A pedestal, 2,000 a year, between a robot car's camera platform and the box-shaped foot of its tilting camera.

Datum: the platform's top at the front screw, x rearward.
- Two 2.9 mm tapping screws rise through the platform at x 0 and 8.5, y 0, and bite in two bosses of the foot above, which are 5.7 mm across at their lower ends and reach down to z 12.
- The foot sits at z 12. Outside it spans x −15.5 to 17.5 and y ±15, and is 15 mm tall with square top edges at y ±14.8 from x −1.3 to 12.8. Below it is open; the inner room spans x −7 to 15.7, y ±13.2.
- Place the foot within 0.2 mm, and hold it unaided until the screws are in.
- Clear four screw heads, 5.6 mm across and 2.4 mm high, at x −10.5 and 19.5, y ±14.5.
- Stay within x −14.5 to 24.5, y ±19, z 33.
- Someone may lift the car by its camera: 30 N.

Locating, clipping and spacing in one piece point to a moulding, and ABS is springy enough for clips. The pedestal is hollow from below with walls of 1.4 to 1.95 mm, and 22.5 mm long at its top, so it passes between the screw heads. Two bosses inside guide the screws through 3.4 mm holes and take their clamping force.

Two keys, 2 mm high, enter the foot's inner room with 0.1 mm of play at each face. Rails along both sides steady the foot and carry two jaws, which hook about 0.6 mm over its top edges. Each jaw is 1.6 mm thick near its root and 10.7 mm long, so springing it 0.8 mm, past the foot's widest part, strains it 1.5 × 1.6 × 0.8 / 10.7² = 1.7%, which ABS bears once or twice. The jaws only hold the foot during assembly; the screws carry the 30 N.

The cross-bearers leave a gap below each hook. Blades of the mould's core rise through it and form the hooks without slides.

The model, in CadQuery:

```python
"""Gimbal base. A hollow pedestal with two rails. Two keys place the camera foot, and two jaws clip over it until the screws draw it down.

x runs rearward from the car's front axle and z up from the ground; the platform's top at the front screw lies at (35.5, 0, 94).
"""

from math import radians, tan
import cadquery as cq

SIDES = (-1, 1)  # left, right
DRAFT = 1
CORE_DRAFT = 0.6
M3_CLEAR = 3.4
FLOOR_Z = 18
FLOOR_T = 1.5
DECK_T = 2.5
PLATFORM_T = 2
STANDOFF_L = 35
FLOOR_TOP = FLOOR_Z + FLOOR_T
DECK_Z = FLOOR_TOP + STANDOFF_L
DECK_TOP = DECK_Z + DECK_T
PLATFORM_Z = DECK_TOP + STANDOFF_L
PLATFORM_TOP = PLATFORM_Z + PLATFORM_T
BASE_X, BASE_HALF, BASE_PANEL, BASE_WALL = (28.5, 51), 13.5, 12.2, 1.6
FOOT_Z, FOOT_H, FOOT_X, FOOT_HALF, FOOT_WALL, FOOT_RIB_X = 106, 15, (20, 53), 15, 1.8, 28.5
RAIL_X, RAIL_Y, RAIL_Z = (22.5, 60), (15.2, 18), (108, 110.5)
BEARER_XS = [(26.5, 34.1), (48.4, 53)]  # they carry the foot and, at their ends, the rails
JAW_X, JAW_T, HOOK_Y, HOOK_H = (34.5, 48), 1.6, 14.2, 1.8
HOOK_Z = FOOT_Z + FOOT_H + 0.2
BASE_SCREWS = [(35.5, 0), (44, 0)]
BASE_BOSS_D = 5.8


def outline(x, y, z):
    """A rectangular wire from x[0] to x[1] and y[0] to y[1], at height z."""
    return cq.Wire.makePolygon([(x[0], y[0], z), (x[1], y[0], z), (x[1], y[1], z), (x[0], y[1], z)], close=True)


def loft(outlines):
    """A solid with straight flanks through the outlines."""
    return cq.Workplane(obj=cq.Solid.makeLoft(outlines, True))


def boss(d, start, end, draft):
    """A round boss or hole, d across at its start, that narrows toward its end by the draft."""
    way = cq.Vector(*end) - cq.Vector(*start)
    cone = cq.Solid.makeCone(d / 2, d / 2 - way.Length * tan(radians(draft)), way.Length, cq.Vector(*start), way)
    return cq.Workplane(obj=cone)


def pad(x, y, z, draft=DRAFT):
    """A rectangular pad or pocket, full size at z[0], that narrows toward z[1] by the draft."""
    lean = abs(z[1] - z[0]) * tan(radians(draft))
    return loft([outline((x[0] + i, x[1] - i), (y[0] + i, y[1] - i), at) for i, at in zip((0, lean), z)])


(x0, x1), shelf = BASE_X, FOOT_Z - BASE_WALL
base = pad((x0 + 0.5, x1 - 0.5), (-BASE_PANEL, BASE_PANEL), (FOOT_Z, PLATFORM_TOP))
for a, b in ((x0, x0 + 2.4), (x1 - 2.4, x1)):
    base = base.union(pad((a, b), (-BASE_HALF, BASE_HALF), (FOOT_Z, PLATFORM_TOP)))
for bearer in BEARER_XS:
    base = base.union(pad(bearer, (-RAIL_Y[1] + 0.3, RAIL_Y[1] - 0.3), (RAIL_Z[0], shelf)))
base = base.cut(pad(RAIL_X, (-RAIL_Y[0] - 0.05, RAIL_Y[0] + 0.05), (RAIL_Z[0], FOOT_Z)))
gusset = loft([outline((x, x + length), (BASE_PANEL - 1, y), z)
               for x, length, y, z in ((x0 + 3, 16, BASE_PANEL + 0.7, FOOT_Z), (x0 + 13, 3, BASE_PANEL + 0.4, PLATFORM_TOP + 2))])
base = base.union(gusset)
base = base.cut(pad((x0 + 0.2 + BASE_WALL, x1 - 0.2 - BASE_WALL), (-BASE_PANEL + BASE_WALL, BASE_PANEL - BASE_WALL), (PLATFORM_TOP, shelf)))
for x, y in BASE_SCREWS:
    base = base.union(boss(BASE_BOSS_D + 0.4, (x, y, shelf), (x, y, PLATFORM_TOP), DRAFT))
    base = base.cut(boss(M3_CLEAR, (x, y, PLATFORM_TOP), (x, y, FOOT_Z), CORE_DRAFT))
for s in SIDES:
    base = base.union(pad(RAIL_X, sorted(s * y for y in RAIL_Y), RAIL_Z))
    base = base.union(pad((RAIL_X[0], BEARER_XS[0][0] + 0.2), sorted((s * (RAIL_Y[0] + 0.2), s * (RAIL_Y[1] - 0.6))), (RAIL_Z[0], shelf + 0.4)))  # tab under the rail's nose
    y0, y1 = RAIL_Y[0] + 0.05, RAIL_Y[0] + JAW_T
    jaw = [(RAIL_Z[1] - 0.5, 0, y0, y1 + 1.1), (RAIL_Z[1] + 2, 0.05, y0 - 0.05, y1), (HOOK_Z, 0.25, y0 - 0.25, y1 - 0.25)]
    hook = [(HOOK_Z, 0.25, HOOK_Y, y1 - 0.25), (HOOK_Z + 0.5, 0.3, HOOK_Y + 0.02, y1 - 0.27), (HOOK_Z + HOOK_H, 0.35, y0 + 0.1, y1 - 0.3)]
    for rows in (jaw, hook):
        base = base.union(loft([outline((JAW_X[0] + i, JAW_X[1] - i), sorted((s * a, s * b)), z) for z, i, a, b in rows]))
key_y = FOOT_HALF - FOOT_WALL - 0.1
for x, way in ((FOOT_RIB_X, 1), (FOOT_X[1] - FOOT_WALL, -1)):  # the keys
    base = base.union(pad(sorted((x + way * 0.1, x + way * 1.7)), (-key_y, key_y), (FOOT_Z, FOOT_Z + 2), 8))

result = base
```
